A drone's detachable outer wing bends most at its root. This part carries that bending as pull or push, one under the upper skin and one over the lower skin of each wing.

Distances run along the span from the root.

- Room: from 16 mm, behind the root face, to 1,158 mm, where the tip's plug begins.
- It is glued to the 0.8 mm plastic skin on one face. On the other it is glued to a joiner block 42 mm wide, which ends at 166 mm, and from there to the edge of a 4 mm plywood web. The block is hollow from 24 to 142 mm, where only its two 2.5 mm side walls meet the cap. Beyond 166 mm a fork of it, 10 mm wide, holds the web and the cap as far as 196 mm.
- Force at 3 g: 3.0 kN at 196 mm, 1.9 kN at 430 mm, falling to nothing at the tip.
- The skin is curved fore and aft, so a thick or wide part would stand off it.
- 240 a year, for left and right wings.

The force falls steadily outward, so the cap should lose width along the span and keep one thickness. That makes it a flat strip, laser-cut from 1.2 mm 7075 sheet along the grain.

It stays 42 mm wide to 196 mm, where the fork ends, matching the joiner block so that the load enters over the full width at the block's solid ends, and along both edges between them. It then narrows to 24 mm at 430 mm and 8 mm at the tip. The stress is 3,000 / (42 × 1.2) = 60 MPa at the first station and 1,900 / (24 × 1.2) = 66 MPa at the second, so the metal works nearly evenly between them and far below its yield.

No notch or hole breaks the strip. Being thin, it takes up little of the wing's depth. Being flat, it stands up to 1 mm off the curved upper skin along its middle where it is 42 mm wide, so thickened epoxy must fill that joint. It is symmetrical about its centreline, so the same piece serves above and below in both wings. Anodising prepares it for the glue.

The part in CadQuery (millimetres):

```python
"""Spar cap. Runs unbroken from the joiner box to the tip and carries the wing's bending."""

import cadquery as cq

PANEL_LENGTH = 1172
TIP_PLUG = 14
ROOT_PLUG = 16
CAP_T, CAP_WIDTHS = 1.2, [(196, 42), (430, 24), (PANEL_LENGTH - TIP_PLUG - 1, 8)]  # spar caps: span, width
CAP_WIDTH = CAP_WIDTHS[0][1]

edge = [(ROOT_PLUG + 1.5, CAP_WIDTH), *CAP_WIDTHS]
cap = (
    cq.Workplane("XY")
    .polyline([(s, -w / 2) for s, w in edge] + [(s, w / 2) for s, w in edge[::-1]])
    .close()
    .extrude(-CAP_T)
)

result = cap
```
